- Job: the flat work surface of a laser welding cell. It also carries the two side supports of the moving bridge.
- Datum: top face; x = 0 midway between the supports, y toward the back.
- Below: a 1.5 mm deck on steel tubes at x = ±600, with M8 threads at y = −330, −110, 110, 380 and 520. A third tube at x = 0 has no threads. The plate is levelled on shims at its M8 screws.
- Supports: soles 100 wide at x = ±600, y −485 to 345, lying over the first three M8 places. M10 screws at ±35 from each sole's middle, y = −390, −205, −20, 165; 8 mm dowels on the middle at y = −390 and 165.
- Welding fixture: M8 at x = −126 and −74, y = −278.5 and 114.5; 8 mm dowels at x = −100, y = −237 and 73.
- Clamp plate: M6 at (160, −195), (322, −195), (322, −45), (124, −80).
- Load: 1,500 N anywhere.
- Room: x ±730, y −560 to 558.
- 12 a year.

The plate has to be flat, take threads anywhere and stay light, so it is aluminium plate. It is laser-cut to 1,320 × 1,040 mm, then counterbored on the router, and tapped and reamed in a jig.

At 20 mm thick it gives the M10 screws one and a half diameters of thread, and the 8 mm dowels sit 10 mm deep without breaking through. The soles lie over some of the M8 screws, so those heads are sunk 8.5 mm, half a millimetre below the surface.

Strength is no issue: 1,500 N midway between the outer tubes gives 1,500 × 1,200 / 4 / 69,300 = 6.5 MPa across the full plate, and 26 MPa if only a quarter of it helps. Stiffness is the compromise. Over that 1,200 mm span the plate alone would sag at least 1.1 mm, so it relies on the middle tube to share a heavy load. The shims at the screws lift the plate off that tube, though: once the plate is level, the gap over the tube must be measured and filled with shims too, glued to the deck, before the table is loaded. Focus height should be set with the work in place.

CAD program (CadQuery, mm):

```python
"""Table."""

import cadquery as cq

CLEARANCE = {3: 3.4, 4: 4.5, 5: 5.5, 6: 6.6, 8: 9, 10: 11}
COUNTERBORE = {4: 8, 5: 9.5, 6: 11, 8: 14, 10: 17.5}
LARGE_DOWEL_D = 8
LARGE_DOWEL_L = 20
DOWEL_FIT = 0.02
LARGE_TIGHT = LARGE_DOWEL_D - DOWEL_FIT
TABLE_T = 20
TABLE_W = 1320
TABLE_Y = (-485, 555)
TABLE_SCREWS_Y = (-330, -110, 110, 380, 520)
SIDE_X = 600
SOLE_SCREWS_Y = (-390, -205, -20, 165)
FIXTURE_AT = (-100, -82)
FIXTURE_L = 415
FIXTURE_SCREW_X, FIXTURE_DOWEL_Y = 26, 155  # its screws stand at the ends, clear of work and bars
CLAMP_PLATE_AT = (38, -236)


def grid(xs, ys):
    return [(x, y) for x in xs for y in ys]


def both(v, about=0):
    return (about - v, about + v)


SOLE_DOWELS_Y, LARGE_IN = (SOLE_SCREWS_Y[0], SOLE_SCREWS_Y[-1]), LARGE_DOWEL_L / 2
BACKING_SCREWS_Y = both(FIXTURE_L / 2 - 11)

STAND = grid(both(SIDE_X), TABLE_SCREWS_Y)
SUPPORTS = [(side + x, y) for side in both(SIDE_X) for x, y in grid(both(35), SOLE_SCREWS_Y)]
SUPPORT_DOWELS = grid(both(SIDE_X), SOLE_DOWELS_Y)
FIXTURE = [(FIXTURE_AT[0] + x, FIXTURE_AT[1] + y) for x, y in grid(both(FIXTURE_SCREW_X), BACKING_SCREWS_Y)]
FIXTURE_DOWELS = grid((FIXTURE_AT[0],), both(FIXTURE_DOWEL_Y, FIXTURE_AT[1]))
CLAMP_PLATE = [(CLAMP_PLATE_AT[0] + x, CLAMP_PLATE_AT[1] + y) for x, y in ((122, 41), (284, 41), (284, 191), (86, 156))]

# Reamed dowel hole: chamfered mouth, drill point at the bottom
dowel_r = LARGE_TIGHT / 2
drill_r = round(LARGE_TIGHT - 0.14, 1) / 2
dowel_hole = (
    cq.Workplane("XZ")
    .polyline([
        (0, 0),
        (dowel_r + 0.3, 0),
        (dowel_r, -0.3),
        (dowel_r, -LARGE_IN),
        (0, -LARGE_IN - 0.6 * drill_r),
    ])
    .close()
    .revolve(360, (0, 0), (0, 1))
    .val()
)

table = (
    cq.Workplane("XY")
    .moveTo(0, sum(TABLE_Y) / 2)
    .rect(TABLE_W, TABLE_Y[1] - TABLE_Y[0])
    .extrude(-TABLE_T)
    .edges("|Z")
    .fillet(3)
    .pushPoints(STAND)
    .cboreHole(CLEARANCE[8], COUNTERBORE[8], 8.5)
    .pushPoints(SUPPORTS)
    .hole(10)
    .pushPoints(FIXTURE)
    .hole(8)
    .pushPoints(CLAMP_PLATE)
    .hole(6)
    .pushPoints(SUPPORT_DOWELS + FIXTURE_DOWELS)
    .eachpoint(lambda loc: dowel_hole.moved(loc), useLocalCoordinates=True, combine="cut")
)

result = table
```
